Two levelling rods on a palletizing robot each end on a pin that stands out from a casting on one side only. Take the casting's milled face as zero. It has a 50 mm bore, 38 mm deep, in a boss about 120 mm across that may be tapped round the bore. The rod's roller bearing, 40 mm bore and 38 mm wide, is centred 50 mm out from the face, and its inner ring must be clamped. The rod's eye begins 25 mm out and swings there. The rod pushes and pulls with up to 15 kN, square to the pin. The hall is dusty, and the pin must come off without touching the casting's other side. With two per robot, 120 are needed a year.

The load hangs out on one side, so the casting has to hold the pin against tipping: 15 kN × 50 mm = 750 N m. A 49.96 mm spigot, 35 mm long, sits in the bore, and a 110 × 16 mm flange with six M10 screws on an 82 mm circle clamps to the face. Everything is reached from outside. The screw heads are sunk 7 mm, so they stand 19 mm out, 6 mm short of the eye.

Beyond the flange a 50 mm collar ends 31 mm out, where the bearing's ring stops. The journal is 39.98 mm across and 37.5 mm long, half a millimetre shorter than the bearing, so a washer on an M12 end screw clamps the ring and not the pin.

At the journal's root, 15 kN × 19 mm on a 40 mm round gives 45 MPa. Even if the spigot took the whole 750 N m without the flange's help, it would see only 61 MPa. The pin is turned from 42CrMo4 bar, and the flange is drilled on the mill.

The model, in CadQuery:

```python
"""Stub pin."""

import math
import cadquery as cq

FIT = 0.02
SLIP = 0.04
PITCH = {3: 0.5, 4: 0.7, 6: 1, 8: 1.25, 10: 1.5, 12: 1.75, 16: 2, 20: 2.5}
CLEARANCE = {3: 3.4, 4: 4.5, 6: 6.6, 8: 9, 10: 11, 12: 13.5, 16: 17.5, 20: 22}
COUNTERBORE = {6: 11, 8: 15, 10: 18, 12: 20, 16: 26}
DRILL_POINT = 140
EYE_BEARING = (40, 68, 38)  # sealed double-row roller bearing
UPPER_ROD_ACROSS = 196
PIN_D = 50
STUB_FLANGE, STUB_CIRCLE, STUB_SPIGOT = (110, 16), 82, 35
WRIST_FACE = 146
EDGE = 0.8


def turned(d, start, end):
    """One step of a turned piece, up its axis."""
    return cq.Workplane("XY", origin=(0, 0, start)).circle(d / 2).extrude(end - start)


def end_thread(z):
    """The M12 hole for an end washer's screw."""
    size, depth = 12, 24
    drill = size - PITCH[size]
    drilled = depth + 3 * PITCH[size]
    point = drill / 2 / math.tan(math.radians(DRILL_POINT / 2))
    return (
        cq.Workplane("XZ", origin=(0, 0, z))
        .polyline([
            (0, 0),
            (size / 2, 0),
            (size / 2, -depth),
            (drill / 2, -depth),
            (drill / 2, -drilled),
            (0, -drilled - point),
        ])
        .close()
        .revolve(360, (0, 0, 0), (0, 1, 0))
    )


BEARING_HALF, JOURNAL_D, JOURNAL_LENGTH = EYE_BEARING[2] / 2, EYE_BEARING[0] - FIT, EYE_BEARING[2] - 0.5
STUB_SHOULDER = UPPER_ROD_ACROSS - BEARING_HALF - WRIST_FACE
STUB_END = STUB_SHOULDER + JOURNAL_LENGTH

spigot = turned(PIN_D - SLIP, -STUB_SPIGOT, 0).faces("<Z").edges().chamfer(EDGE)
flange = turned(STUB_FLANGE[0], 0, STUB_FLANGE[1]).edges("%CIRCLE").chamfer(EDGE)
shoulder = turned(PIN_D, STUB_FLANGE[1], STUB_SHOULDER).faces(">Z").edges().chamfer(EDGE)
journal = turned(JOURNAL_D, STUB_SHOULDER, STUB_END).faces(">Z").edges().chamfer(EDGE)

# M10 screws through the flange, heads sunk 7 deep
screws = (
    cq.Workplane("XY", origin=(0, 0, STUB_FLANGE[1]))
    .polarArray(STUB_CIRCLE / 2, 0, 360, 6)
    .circle(CLEARANCE[10] / 2)
    .extrude(-STUB_FLANGE[1] - 1)
)
heads = (
    cq.Workplane("XY", origin=(0, 0, STUB_FLANGE[1]))
    .polarArray(STUB_CIRCLE / 2, 0, 360, 6)
    .circle(COUNTERBORE[10] / 2)
    .extrude(-7)
)

result = (
    flange.union(spigot)
    .union(shoulder)
    .union(journal)
    .cut(end_thread(STUB_END))
    .cut(screws)
    .cut(heads)
)
```
